The instrument box on a switchgear cabinet needs a removable top for access to its wiring. The box is 885 mm wide and 188 mm deep outside. Its front and back walls have 25 mm flanges turned inward at the top, and its end walls have the same. From the front left corner, pilot holes for 6.3 mm tapping screws lie at 288 and 692 mm across, both 13 and 175 mm back, and at 12 and 873 mm across, 27 mm back. The cabinet stands indoors in damp, dusty stations, and the top is in view. It carries no equipment. One per cabinet, 300 a year.

The walls already bring flanges to seat on, so the lid can stay a flat sheet with no folds. It measures 885 x 188 mm, flush with the box all round, and its corners are rounded to 2 mm for the hands that lift it off.

Between the front and back flanges only 138 mm is unsupported, which 2 mm DC01 steel spans without drumming or sagging. The lid then weighs 885 × 188 × 2 × 7.85×10⁻⁶ = 2.6 kg, easy for one person.

Six 7 mm holes give the 6.3 mm screws 0.7 mm of play to take up folding errors in the four walls below. Laser cutting makes outline and holes in one pass, and powder coating protects it from damp.

The part in OpenSCAD (millimetres):

```openscad
// Lid. Its front left corner is at (0, 362), as y counts from the cabinet's front.

$fn = 96;

WIDTH = 885;
SHEET = 2;
CLEAR = 7;
EDGE = 11;
FASCIA_Y = 362;
BOX_Y = 550;
BOX_SCREW_Y = [389, 523];
LID_SCREW_X = [288, 692];
LID_SCREWS = [
    for (x = LID_SCREW_X, y = [FASCIA_Y + SHEET + EDGE, BOX_Y - SHEET - EDGE]) [x, y],
    [EDGE + 1, BOX_SCREW_Y[0]],
    [WIDTH - EDGE - 1, BOX_SCREW_Y[0]]
];
CORNER_R = 2;

module lid() {
    linear_extrude(SHEET)
        difference() {
            translate([0, FASCIA_Y])
                offset(r = CORNER_R)
                    offset(delta = -CORNER_R)
                        square([WIDTH, BOX_Y - FASCIA_Y]);
            for (p = LID_SCREWS)
                translate(p)
                    circle(d = CLEAR);
        }
}

lid();
```
